The turret of our model tank lifts off by hand and is turned by a small upright servo. Please design the driver between them; one per tank, 500 a year.

Heights are from the end of the servo's output, upward. The output is a 15-tooth spline, 3.9 mm across, with an M1.6 thread in its end. The servo's case lies 3.0 mm below that end.

The turret's socket drops over the driver from above. It fits a 14.4 mm outside diameter with sixteen round notches, 0.7 mm in radius, centred on a 14.8 mm circle. The driver's top is to be at 1.8 mm; a screw head in the middle may stand up to 1 mm higher.

The servo stalls at 70 N mm, and visitors will twist the turret by hand. The deck carries the turret's weight.

Two toothed fits in one small piece decide the process: the spline must be true, so I mould it. PA6 is tough enough for a turret twisted by hand. The mould parts along the floor and through the boss.

The hub is a cup, 4.4 mm high. It starts 2.6 mm below the spline's end, which leaves 0.4 mm over the servo's case and gives the spline 2.6 mm of engagement. The outside tapers by 1 degree, which releases it from the mould and leads the turret's socket on.

The floor is 1.2 mm thick, and the rim is about 1.4 mm behind the notches. Solid, the hub would have a thick ring round the spline that could sink and distort it. A 5.8 mm boss surrounds the spline and closes 1 mm above it as the screw's seat. At stall the notches carry 70 / 7.2 = 10 N in all.

The part in FreeCAD (millimetres):

```python
"""Turret hub. Toothed cup that the turret drops onto; z = 0 lies on the end of the servo's spline."""

from math import cos, radians, sin, tan

import FreeCAD as App
import Part
from FreeCAD import Vector

DRAFT = 1
HORN_HUB_D = 5.8
SPLINE_D = 3.9
SPLINE_TEETH = 15
SPLINE_SOCKET, HUB_WEB = 2.6, 1
TURRET_HUB_D = 14.4
TURRET_HUB_H = 4.4
TURRET_TEETH = 16


def polar(radius, angle):
    return radius * cos(radians(angle)), radius * sin(radians(angle))


def spline_outline(grow=0):
    radii = (SPLINE_D / 2 + grow, SPLINE_D / 2 - 0.25 + grow)
    return [polar(radii[k % 2], 180 * k / SPLINE_TEETH) for k in range(2 * SPLINE_TEETH)]


origin, z_axis = Vector(0, 0, 0), Vector(0, 0, 1)
bottom = Vector(0, 0, -SPLINE_SOCKET)
inset = TURRET_HUB_H * tan(radians(DRAFT))
start_angle = 180 / TURRET_TEETH

# the cone's seam is turned into a notch, so every tooth keeps a whole face
hub = Part.makeCone(TURRET_HUB_D / 2, TURRET_HUB_D / 2 - inset, TURRET_HUB_H, bottom)
hub = hub.rotated(origin, z_axis, start_angle)
notch = Part.makeCone(0.7, 0.7 + inset, TURRET_HUB_H, Vector(TURRET_HUB_D / 2 + 0.2, 0, -SPLINE_SOCKET))
hub = hub.cut([notch.rotated(origin, z_axis, start_angle + 360 * k / TURRET_TEETH) for k in range(TURRET_TEETH)])

floor = Vector(0, 0, -SPLINE_SOCKET + 1.2)
hub = hub.cut(Part.makeCone(5.2, 5.3, TURRET_HUB_H, floor))
hub = hub.fuse(Part.makeCylinder(HORN_HUB_D / 2, SPLINE_SOCKET - 1.2 + HUB_WEB, floor)).removeSplitter()

points = [Vector(x, y, -SPLINE_SOCKET) for x, y in spline_outline(0.02)]
spline = Part.Face(Part.makePolygon(points + points[:1])).extrude(Vector(0, 0, SPLINE_SOCKET))
hub = hub.cut(spline)
hub = hub.cut(Part.makeCylinder(0.9, TURRET_HUB_H, bottom))

result = hub.removeSplitter()
Part.show(result)
```
